Design the fixed upper body of a round floor robot, 200,000 a year, within a radius of 176 mm and 96 mm height. Positions are (forward, left) from its centre, heights from the floor. It stands on chassis posts 76 high at (82, ±124) and (-117, ±116), and 84 high at (-56, ±133), and carries 60 N when the robot is lifted. A lid 314 across lies on it, held by 10 x 2 magnets at (-135, 0) and (55, ±120). A moving bumper wraps the front half, up to 92 high. Through the top pass a bin lid, 57 x 114, centred at (-13, 34); the plug of a tank neck, both 24 across, at (-128, 63), where the neck ends just under the deck; and three keys, 23 from (99, 0), at 60, 180 and 300 degrees from forward, in a trim screwed down at that centre. Under the lid a main switch at (76, -16) must be in reach; its board hangs on screws at (86, ±19), with its upper face 79.6 high. A wet carriage slides out to the right between x -105 and -46, up to 61 high. Inside, its lifting hook sweeps x -71 to -67 and y -52 to 16, up to 86 high. At the rear the dock needs charging pins at y ±17, 27 to 40 high, a nozzle on the centre line, 62 high, and two infrared eyes at y ±15.5, just as high. Exhaust air leaves on the right. Splashes and knocks are normal.

One piece has to be the visible rear wall and the deck under the lid, so I mould it in PC-ABS, which is tough and takes a good surface. The deck is 4 mm thick with ribs 6 mm deep; the wall is 3.5 mm. Six screws from chassis and deck share the 60 N.

The wall stops just ahead of the centre, and only the deck runs on over the bumper's space, with a groove between bumper and lid. The mould's halves meet there on a cone leaning 3 degrees, so they shut without rubbing.

The carriage's gate is 62 mm wide and open at the bottom, so the shell has no thin sill to break. Its top is at 62 mm, 1 mm above the raised carriage. One slide on the right forms this gate and the 40 grille slots; another at the rear forms the dock's windows. A collar hangs round the bin's opening and stiffens its edge. The skin has 0.6 degrees of draft.

The rear bosses at (-117, ±116) are cored to 90 mm, which leaves 3.7 mm of plastic over the core, where the visible crown is 3.8 mm thick. Cores to 87 mm would be deep enough for the screws, but would leave 6.7 mm of solid plastic, and a sink mark would show.

Splashes would get in through the 1 mm gap round the tank's neck, through the 0.7 mm gap round the bin's lid and through the main switch's slot, 5 x 2.8 mm, which opens over the boards. So I seal all three with soft closed-cell foam. A ring, 23 mm inside, 32 mm outside and 3 mm thick, is glued under the deck so that it grips the neck; a frame 2.5 mm wide and 1.5 mm thick is glued round the switch's dish, and the lid squeezes it to 0.8 mm. A strip 3 mm high and 1.5 mm thick is glued round the wall of the bin's well from 84 mm up, where the edge of the bin's lid squeezes it.

CAD program (CadQuery, mm):

```python
"""Upper shell."""

import math
import cadquery as cq

DRAFT, FINE_DRAFT = 1, 0.6  # degrees on moulded walls, and on the skin, seats and core pins
SLOPE, FINE_SLOPE = math.tan(math.radians(DRAFT)), math.tan(math.radians(FINE_DRAFT))
SHUT_OFF = 3  # degrees on the edges along which a mould's parting climbs, so that its halves shut without rubbing
SHUT_SLOPE = math.tan(math.radians(SHUT_OFF))
SKIN = 4
WALL = 2.8
COVE = 1.2
PLAY = 0.2
BIG, SMALL = 2.9, 2.2  # thread-forming screws ST2.9 and ST2.2
PILOT, CLEAR, BOSS = {BIG: 2.3, SMALL: 1.75}, {BIG: 3.2, SMALL: 2.5}, {BIG: 6.2, SMALL: 4.8}


def polar(r, angle, at):
    return (at[0] + r * math.cos(math.radians(angle)), at[1] + r * math.sin(math.radians(angle)))


def both(*spots):
    """Each spot and its mirror image across the robot's centre line."""
    return [(x, y * hand) for x, y in spots for hand in HANDS]


HANDS = -1, 1
BODY_R, HEIGHT = 175.5, 95
SKIRT_Z, RIM_Z = 15, 92.5  # lower and upper edge of the white wall
LID_R, GROOVE_R, GROOVE_END = 157, 166.5, 102  # the groove between lid and bumper, and the angle at which it ends
DECK_Z, GROOVE_Z = 90.2, 85.2  # the deck under the lid, and the groove's floor
DECK_UNDER, GROOVE_UNDER, TRIM_SEAT = DECK_Z - SKIN, GROOVE_Z - WALL, DECK_Z - 1.5
SHELL_END, SHELL_CORNER, SHELL_WALL = 5, 6.5, 3.5  # the rear wall ends at this x, and turns in
GRILLE = [(-40, 2.2), (-36.2, 2.4), (-32.2, 2.6), (-27.8, 2.6), (-22, 4.6)]  # x and width of each column
GRILLE_Z, GRILLE_PITCH, GRILLE_ROWS, GRILLE_HIGH = 26, 5, 8, 3.2
MAGNETS, MAGNET_D, MAGNET_H = [(-135, 0), *both((55, 120))], 10, 2
TRIM = (99, 0)
TRIM_ARMS = (60, 180, 300)
KEY_R = 23
KEY_BOARD_Z = 78
KEY_BOARD_SCREWS = both((86, 19))
POWER = (76, -16)
POWER_TRAVEL = 2
TOWERS, TOWER_TOP, DECK_SCREWS = both((82, 124), (-117, 116)), 76, both((-56, 133))
BOARD_T = 1.6
BIN = (-39.4, 13.2, -22, 90)
BIN_LID_Z = 84
SLIDE = 50
TUNNEL_Z = 61.4
CARRIER_X = (-105, -46)
CRANK_X = -74.5
CRANK = (-3, 72)
CRANK_R = 10.5
CRANK_T = 3
HOOK_W = 4.4
WASH_PORT = (-128, 63)
WASH_D = 20
CONTACTS = both((-163, 17))
CONTACT_Z = 41
REFILL = (0, 62)
DOCK_EYES = [(hand * 15.5, REFILL[1]) for hand in HANDS]


def segment(r, x, corner):
    """What lies behind x of a circle about the origin, with rounded corners, drawn at the skirt."""
    cx, cy = x - corner, math.sqrt((r - corner) ** 2 - (x - corner) ** 2)
    tx, ty = cx * r / (r - corner), cy * r / (r - corner)
    return (
        cq.Workplane("XY", origin=(0, 0, SKIRT_Z))
        .moveTo(x, -cy)
        .lineTo(x, cy)
        .tangentArcPoint((tx, ty), relative=False)
        .threePointArc((-r, 0), (tx, -ty))
        .tangentArcPoint((x, -cy), relative=False)
        .close()
    )


def slab(x0, x1, y0, y1, start, end, r=0, draft=DRAFT):
    """A block from one level to another, with rounded corners; with draft it narrows toward the end."""
    sketch = cq.Sketch().rect(x1 - x0, y1 - y0)
    if r:
        sketch = sketch.vertices().fillet(r)
    plane = cq.Workplane("XY", origin=((x0 + x1) / 2, (y0 + y1) / 2, start))
    return plane.placeSketch(sketch).extrude(end - start, taper=draft)


def disc(d, spots, start, end, draft=DRAFT):
    """Round pins from one level to another; with draft they narrow toward the end."""
    return cq.Workplane("XY", origin=(0, 0, start)).pushPoints(spots).circle(d / 2).extrude(end - start, taper=draft)


def lathe(profile, arc=(0, 360)):
    """Revolves a profile of (radius, level) about the robot's axis."""
    body = cq.Workplane("XZ").polyline(profile).close().revolve(arc[1] - arc[0], (0, 0, 0), (0, 1, 0))
    return body.rotate((0, 0, 0), (0, 0, 1), arc[0])


def seat(d, mouth, floor, spots, lead=0.3):
    """A round seat with a lead-in chamfer at its mouth. d holds at its floor; one deeper than 3 has draft."""
    way, depth = math.copysign(1, floor - mouth), abs(floor - mouth)
    r = d / 2 + (depth * FINE_SLOPE if depth > 3 else 0)
    body = lathe([(0, mouth), (r + lead, mouth), (r, mouth + lead * way), (d / 2, floor), (0, floor)]).val()
    return cq.Workplane("XY").pushPoints(spots).eachpoint(lambda loc: body.moved(loc))


def bosses(part, spots, foot, top, screw=BIG, floor=None):
    """Screw bosses that stand on a wall, cored down to it."""
    floor = foot if floor is None else floor
    pilot = PILOT[screw] - 2 * max(abs(floor - top) - 3, 0) * FINE_SLOPE
    part = part.union(disc(BOSS[screw] + 2 * SLOPE * abs(top - foot), spots, foot, top))
    return part.cut(seat(pilot, top, floor, spots))


KEYS = [polar(KEY_R, arm, TRIM) for arm in TRIM_ARMS]
YOKE_X = (CRANK_X + CRANK_T + 0.4, CRANK_X + CRANK_T + 0.4 + HOOK_W)
YOKE_Y = (CRANK[0] + 1.5, CRANK[0] + CRANK_R + 8.5)

under, step, ring = DECK_UNDER, LID_R - 1.8, GROOVE_UNDER
dome = (BODY_R ** 2 - LID_R ** 2) / (2 * (HEIGHT - RIM_Z))  # radius of the crown round the lid
corner = (BODY_R - SHELL_WALL - 1, RIM_Z - SHELL_WALL)  # where the crown's underside meets the wall
ceiling = lathe([
    (0, under), (LID_R + 4, under), (LID_R + 4.2, HEIGHT - SKIN - 0.6), corner,
    (BODY_R, HEIGHT / 2), (BODY_R, SKIRT_Z - 1), (0, SKIRT_Z - 1),
]).edges(cq.selectors.RadiusNthSelector(2)).fillet(COVE)

# skin and crown
crown = cq.Workplane(cq.Plane(
    origin=(0, 0, HEIGHT - 0.3 - math.sqrt(dome ** 2 - LID_R ** 2)), xDir=(0, 0, -1), normal=(0, -1, 0)
)).sphere(dome)
shell = segment(BODY_R, SHELL_END, SHELL_CORNER).extrude(HEIGHT + 15 - SKIRT_Z, taper=FINE_DRAFT).intersect(crown)
shell = shell.faces("%SPHERE").edges().fillet(1.5)
shell = shell.cut(lathe([(0, DECK_Z), (LID_R + 0.4, DECK_Z), (LID_R + 0.8, HEIGHT + 16), (0, HEIGHT + 16)]))
inside = segment(BODY_R - SHELL_WALL, SHELL_END - SHELL_WALL, SHELL_CORNER - SHELL_WALL)
shell = shell.cut(inside.extrude(HEIGHT - SKIRT_Z, taper=FINE_DRAFT).intersect(ceiling))
shell_mouth = [(GROOVE_R + (GROOVE_UNDER - z) * SHUT_SLOPE, z) for z in (SKIRT_Z - 1, under)]
shell = shell.cut(lathe([(0, SKIRT_Z - 1), *shell_mouth, (0, under)], arc=(-91, 91)))
shell = shell.cut(slab(-3, SHELL_END, -LID_R, LID_R, SKIRT_Z, under, draft=0))

# deck and groove
shell = shell.union(lathe([
    (0, under), (step - WALL - 0.2, under), (step - WALL, ring), (GROOVE_R, ring),
    (GROOVE_R - 0.1, GROOVE_Z), (step, GROOVE_Z), (step - 0.2, DECK_Z), (0, DECK_Z),
], arc=(-GROOVE_END - 1, GROOVE_END + 1)))
for arc in ((89, GROOVE_END + 1), (-GROOVE_END - 1, -89)):
    shell = shell.union(lathe([
        (step - 1, ring), (GROOVE_R + 2.2, ring), (GROOVE_R + 2.4, RIM_Z - 1),
        (LID_R + 1.2, RIM_Z - 0.5), (LID_R + 1.2, DECK_Z - 1), (step - 1, DECK_Z - 1),
    ], arc=arc))
shell = shell.cut(lathe([
    (step, GROOVE_Z), (GROOVE_R - 1.1, GROOVE_Z), (GROOVE_R - 0.9, HEIGHT + 1),
    (step - 0.2, HEIGHT + 1), (step - 0.2, DECK_Z),
], arc=(-GROOVE_END, GROOVE_END)))

# collar of the bin's well
shell = shell.union(slab(BIN[0] - 5.4, BIN[1] + 5.4, BIN[2] - 4.2, BIN[3] + 4.2, under, BIN_LID_Z - 5, r=7))
# a foam strip is glued round this wall
shell = shell.cut(slab(BIN[0] - 3, BIN[1] + 3, BIN[2] - 1.6, BIN[3] + 1.6, DECK_Z, BIN_LID_Z - 6, r=4.5))

shell = bosses(shell, TOWERS[:2], under, TOWER_TOP, floor=under + 1)
# cored up to the crown, which would sink over solid bosses
shell = bosses(shell, TOWERS[2:], HEIGHT - SKIN, TOWER_TOP, floor=HEIGHT - SKIN - 1)
shell = bosses(shell, KEY_BOARD_SCREWS, under, KEY_BOARD_Z + BOARD_T, SMALL)

shell = (
    shell.union(disc(10, DECK_SCREWS, under, under - 2))
    .cut(disc(6.4, DECK_SCREWS, DECK_Z, under))
    .cut(disc(CLEAR[BIG], DECK_SCREWS, under - 2, under, draft=0))
    .cut(seat(MAGNET_D + 0.1, DECK_Z, DECK_Z - MAGNET_H, MAGNETS))
    .cut(disc(3.6, KEYS, DECK_Z, under))
    .cut(disc(CLEAR[SMALL] + 0.1, [TRIM], DECK_Z, under))
    .cut(disc(WASH_D + 6, [WASH_PORT], DECK_Z, under))  # a foam ring under the deck seals the tank's neck
)
# room for the lifting hook
shell = shell.cut(slab(YOKE_X[0] - 2, YOKE_X[1] + 2, YOKE_Y[0] - SLIDE - 2, YOKE_Y[1] + 2, under, under + 1.2, r=2))
# finger dish round the main switch; a foam frame is glued round it
for w, h, r, start in ((14, 10, 4, DECK_Z), (POWER_TRAVEL + 3, 2.8, 0.5, under)):
    shell = shell.cut(slab(POWER[0] - w / 2, POWER[0] + w / 2, POWER[1] - h / 2, POWER[1] + h / 2,
                           start, under + 1.4, r=r, draft=0))
shell = shell.cut(disc(5, [TRIM], under, under + 1.2, draft=0))
shell = shell.cut(disc(BOSS[SMALL] + PLAY, [TRIM], TRIM_SEAT, DECK_Z, draft=0))

# ribs
ribs = [
    *((x - 1.4, x + 1.4, 14, 90) for x in (26, 44, 62)),
    *((x - 1.4, x + 1.4, -y, y) for x, y in ((139, 56), (145, 38))),
    *((-108, -48, y - 1.4, y + 1.4) for y in (-122, -110)),
]
for rib in ribs:
    shell = shell.union(slab(*rib, under, under - 6))

# grille in the side
for x, w in GRILLE:
    column = [(x, GRILLE_Z + row * GRILLE_PITCH) for row in range(GRILLE_ROWS)]
    holes = cq.Sketch().push(column).rect(w, GRILLE_HIGH).reset().vertices().fillet(1)
    shell = shell.cut(cq.Workplane("XZ", origin=(0, 11 - BODY_R, 0)).placeSketch(holes).extrude(11))

# windows toward the dock
rear = cq.Workplane("YZ", origin=(-BODY_R, 0, 0))
contact_windows = (
    cq.Sketch().push([(y, CONTACT_Z - 7.5) for _, y in CONTACTS]).rect(8.8, 13).reset().vertices().fillet(1.5)
)
shell = (
    shell.cut(rear.placeSketch(contact_windows).extrude(9))
    .cut(cq.Workplane("YZ", origin=(-BODY_R, 0, 0)).pushPoints([REFILL]).circle(9 / 2).extrude(9))
    .cut(cq.Workplane("YZ", origin=(-BODY_R, 0, 0)).pushPoints(DOCK_EYES).circle(6 / 2).extrude(9))
)

# open below so that the carriage slides out
shell = shell.cut(slab(CARRIER_X[0] - 1.6, CARRIER_X[1] + 1.6, -BODY_R - 3, -125, SKIRT_Z - 1, TUNNEL_Z + 0.6))

result = shell
```
